Driven axle of a ride-on locomotive. All positions are in mm from its front end.

- Axle-box bearings: bore 15, width 11, centred at 9.5 and 360.5; 750 N on each.
- Wheels: bore 20, hubs 32 thick, inner faces at 99.5 and 270.5, rail lines 201 apart. M20 x 2.5 nuts outside them are tightened to 100 N m, about 25 kN.
- Between the wheels, clamped by the nuts: a front stack of 20 mm bore from 99.5 to 133 (sleeve, bearing at 106.5 to 114.5, spacer, gear hub from 116), and a rear bearing of 20 bore from 260.5 to 267.5 with a spacer outside it.
- Gear: 23.6 N m peak, both ways, through a key 6 wide and 14 long.
- A 28 mm seal lip runs at 136. The axle is pushed through it, rear end first.
- A fixed tube of 27 bore surrounds it from 141 to 258.
- 543 rpm, outdoors. Make 40 a year.

Rotating bending governs. Each journal load acts 75 mm outside its rail line, so the moment between the wheels is 56 N m. At the 19.6 mm shoulder reliefs that is 76 MPa, about 170 with the notch. At the thread ends, 16.8 mm at the root, it is 99 MPa, about 280 with the notch. 42CrMo4 bar, bought quenched and tempered to 30 HRC, endures about 420 MPa (soft-annealed bar, at about 300 MPa, won't do); the nut's steady tension, 25,000 / 222 = 113 MPa, takes up part of that margin.

The axle is turned from bar and its seats are ground between centres, so they run true to each other. Bearing and gear seats are 20.01 mm for a press fit; wheel seats are 19.96 mm, so wheels slide on.

A 28 mm collar stops the front stack and also carries the seal lip. A 30° cone from the 25 mm body leads the lip onto it. The body clears the tube by 1 mm all round and ends in the rear bearing's shoulder.

Reliefs with a 0.6 mm radius replace sharp corners at both shoulders. The keyway stops short of the relief, so the two notches don't meet.

The model, in FreeCAD:

```python
"""Axle."""

import math
import FreeCAD as App
import Part
from FreeCAD import Vector

PILOT_PLAY = 0.04  # pilots and wheel seats
SEAT_OVER = 0.01  # k6 under bearing rings and the gear
PLATE_T, RIM_T = 3, 20
INNER_Y = PLATE_T + RIM_T
CASE_BACK = INNER_Y + PLATE_T
FRONT_BEARING = (20, 42, 8, 27.3)  # 16004
REAR_BEARING = (20, 32, 7, 23.8)  # 6804, clearance C3 for the clamp of the wheel nut
AXLE_SEAL = (28, 38, 7)
COVER_SEAL = (26, 34, 4)
SHIM = (30, 41.9, 0.5)  # DIN 988 30 x 42, picked from 0.2 to 1 to set the end play
BOSS_H = 6
BOSS_LIP = 1
COVER_SEAL_IN = BOSS_LIP + COVER_SEAL[2] + 0.5  # the seal's bore ends at the bearing's shoulder
FRONT_BEARING_Y = -BOSS_H + COVER_SEAL_IN + SHIM[2]
BOSS_END = FRONT_BEARING_Y + FRONT_BEARING[2]
BEARING_DEPTH = 2  # below the face of the rear boss
SHELL_L = 105
COLLAR_T = 2
BAND_T = 12.5
TIE_SHIM_T = 0.5  # picked from 0.2 to 1 to make any motor as long as the axle tube
FLANGE_T = 8
SHELL_Y = CASE_BACK + FLANGE_T + COLLAR_T
SHELL_END = SHELL_Y + SHELL_L
MOTOR_END = SHELL_END + BAND_T
TIE_Y = MOTOR_END + TIE_SHIM_T
REAR_BOSS_H = BOSS_H
REAR_FACE = TIE_Y + PLATE_T + REAR_BOSS_H
REAR_BEARING_Y = REAR_FACE - BEARING_DEPTH - REAR_BEARING[2]
SPACER_T = 1.5
GEAR_L = 17
GEAR_Y = BOSS_END + SPACER_T
GEAR_KEY = (6, 14, 3.5, 2.8)  # DIN 6885: width, length, depth in shaft and in hub
AXLE_L, AXLE_D, JOURNAL_D, JOURNAL_L = 370, 20, 15, 19
THREAD_L, THREAD_PITCH, THREAD_CHAMFER, TIP_CHAMFER = 52, 2.5, 1.8, 1
THREAD_D, THREAD_DEPTH, THREAD_ROOT_W, THREAD_ANGLE = 19.8, 1.5, 0.4, 60  # right hand, class 6g: pitch diameter 18.27
AXLE_BODY_D, AXLE_LAND_L, AXLE_CONE_L = 25, 6, 2.6  # a cone of 30 degrees leads the seal onto its land
RELIEF_R, RELIEF_DEPTH, RELIEF_L, RELIEF_ANGLE = 0.6, 0.2, 2, 15  # DIN 509 E 0.6 x 0.2 at both shoulders
SHOULDER_BREAK = 0.2
CENTRE_D = 4  # centre holes, 60 degrees
AXLE_Y = (REAR_FACE - BOSS_H - AXLE_L) / 2


def contour(*steps):
    """The (diameter, z) corners of a stepped outside or bore.

    Each step is (diameter, from z, to z), then its chamfers at the low and the high end;
    a bore's chamfers are negative.
    """
    corners = []
    for d, z0, z1, *breaks in steps:
        low, high = breaks or (0, 0)
        corners += [(d - 2 * low, z0), (d, z0 + abs(low))] if low else [(d, z0)]
        corners += [(d, z1 - abs(high)), (d - 2 * high, z1)] if high else [(d, z1)]
    return list(dict.fromkeys(corners))


def half_section(outside, inside):
    """What is revolved about z for a turned piece."""
    points = [Vector(d / 2, 0, z) for d, z in [*outside, *reversed(inside)]]
    return Part.Face(Part.makePolygon(points + points[:1]))


def centre_holes(d, length):
    depth = d / 2 / math.tan(math.radians(30))
    return [(d, 0), (0, depth), (0, length - depth), (d, length)]


def shaft_keyway(d, key, z):
    x, r = d / 2 - key[2], key[0] / 2
    low, high = z - key[1] / 2 + r, z + key[1] / 2 - r
    edges = [
        Part.LineSegment(Vector(x, r, low), Vector(x, r, high)),
        Part.Arc(Vector(x, r, high), Vector(x, 0, high + r), Vector(x, -r, high)),
        Part.LineSegment(Vector(x, -r, high), Vector(x, -r, low)),
        Part.Arc(Vector(x, -r, low), Vector(x, 0, low - r), Vector(x, r, low)),
    ]
    return Part.Face(Part.Wire([edge.toShape() for edge in edges]))


THREAD_END = JOURNAL_L + THREAD_L
FRONT_SEAT = (FRONT_BEARING_Y - AXLE_Y, GEAR_Y + GEAR_L - AXLE_Y)  # bearing, spacer and gear
REAR_SEAT = (REAR_BEARING_Y - AXLE_Y, REAR_BEARING_Y + REAR_BEARING[2] - AXLE_Y)
GEAR_KEY_Z = GEAR_Y + 0.25 + GEAR_KEY[1] / 2 - AXLE_Y  # at the hub's far end from the shoulder
LAND_END = FRONT_SEAT[1] + AXLE_LAND_L
RELIEF_D = AXLE_D - 2 * RELIEF_DEPTH
RELIEF_RAMP = RELIEF_DEPTH / math.tan(math.radians(RELIEF_ANGLE))
AXLE_STEPS = [
    (JOURNAL_D, 0, JOURNAL_L, TIP_CHAMFER, 0),
    (THREAD_D, JOURNAL_L, THREAD_END, THREAD_CHAMFER, 0),
    (AXLE_D - PILOT_PLAY, THREAD_END, FRONT_SEAT[0]),
    (AXLE_D + SEAT_OVER, FRONT_SEAT[0], FRONT_SEAT[1] - RELIEF_L),
    (RELIEF_D, FRONT_SEAT[1] - RELIEF_L + RELIEF_RAMP, FRONT_SEAT[1]),
    (AXLE_SEAL[0], FRONT_SEAT[1], LAND_END, SHOULDER_BREAK, 0),
    (AXLE_BODY_D, LAND_END + AXLE_CONE_L, REAR_SEAT[0], 0, SHOULDER_BREAK),
    (RELIEF_D, REAR_SEAT[0], REAR_SEAT[0] + RELIEF_L - RELIEF_RAMP),
    (AXLE_D + SEAT_OVER, REAR_SEAT[0] + RELIEF_L, REAR_SEAT[1]),
    (AXLE_D - PILOT_PLAY, REAR_SEAT[1], AXLE_L - THREAD_END),
    (THREAD_D, AXLE_L - THREAD_END, AXLE_L - JOURNAL_L, 0, THREAD_CHAMFER),
    (JOURNAL_D, AXLE_L - JOURNAL_L, AXLE_L, 0, TIP_CHAMFER),
]
THREAD_STOP = THREAD_END - THREAD_PITCH / 2  # the groove is full up to here, and then runs out at 45 degrees
THREAD_TURNS = math.ceil(THREAD_L / THREAD_PITCH)


def thread_groove():
    """The groove's section about z = 0, in a plane through the axis."""
    root_r, out_r = THREAD_D / 2 - THREAD_DEPTH, THREAD_D / 2 + 0.15
    mouth = THREAD_ROOT_W / 2 + (out_r - root_r) * math.tan(math.radians(THREAD_ANGLE / 2))
    points = [
        Vector(root_r, 0, -THREAD_ROOT_W / 2),
        Vector(out_r, 0, -mouth),
        Vector(out_r, 0, mouth),
        Vector(root_r, 0, THREAD_ROOT_W / 2),
    ]
    return Part.makePolygon(points + points[:1])


def thread_turn():
    """One turn of the groove, rising from z = 0."""
    helix = Part.Wire(Part.makeHelix(THREAD_PITCH, THREAD_PITCH, THREAD_D / 2))
    return helix.makePipeShell([thread_groove()], True, True)


def thread_run_out():
    """The groove from z = 0 on, leaving the metal as fast as it advances."""
    rises = [THREAD_PITCH * k / 24 for k in range(18)]
    sections = [
        thread_groove()
        .translated(Vector(rise, 0, rise))
        .rotated(Vector(0, 0, 0), Vector(0, 0, 1), 360 * rise / THREAD_PITCH)
        for rise in rises
    ]
    return Part.makeLoft(sections, True, False)


turn, run_out = thread_turn(), thread_run_out()
section = half_section(contour(*AXLE_STEPS), centre_holes(CENTRE_D, AXLE_L))
axle = section.revolve(Vector(0, 0, 0), Vector(0, 0, 1), 360)
roots = [
    edge for edge in axle.Edges
    if isinstance(edge.Curve, Part.Circle) and math.isclose(edge.Curve.Radius, RELIEF_D / 2)
]
roots.sort(key=lambda edge: edge.CenterOfMass.z)
axle = axle.makeFillet(RELIEF_R, roots[1:3])
for end in (App.Placement(), App.Placement(Vector(0, 0, AXLE_L), App.Rotation(Vector(1, 0, 0), 180))):
    for k in range(1, THREAD_TURNS + 1):
        groove = turn.translated(Vector(0, 0, THREAD_STOP - k * THREAD_PITCH))
        axle = axle.cut(groove.transformed(end.toMatrix()))
    groove = run_out.translated(Vector(0, 0, THREAD_STOP))
    axle = axle.cut(groove.transformed(end.toMatrix()))
axle = axle.cut(shaft_keyway(AXLE_D, GEAR_KEY, GEAR_KEY_Z).extrude(Vector(GEAR_KEY[0], 0, 0)))

result = axle
Part.show(result)
```
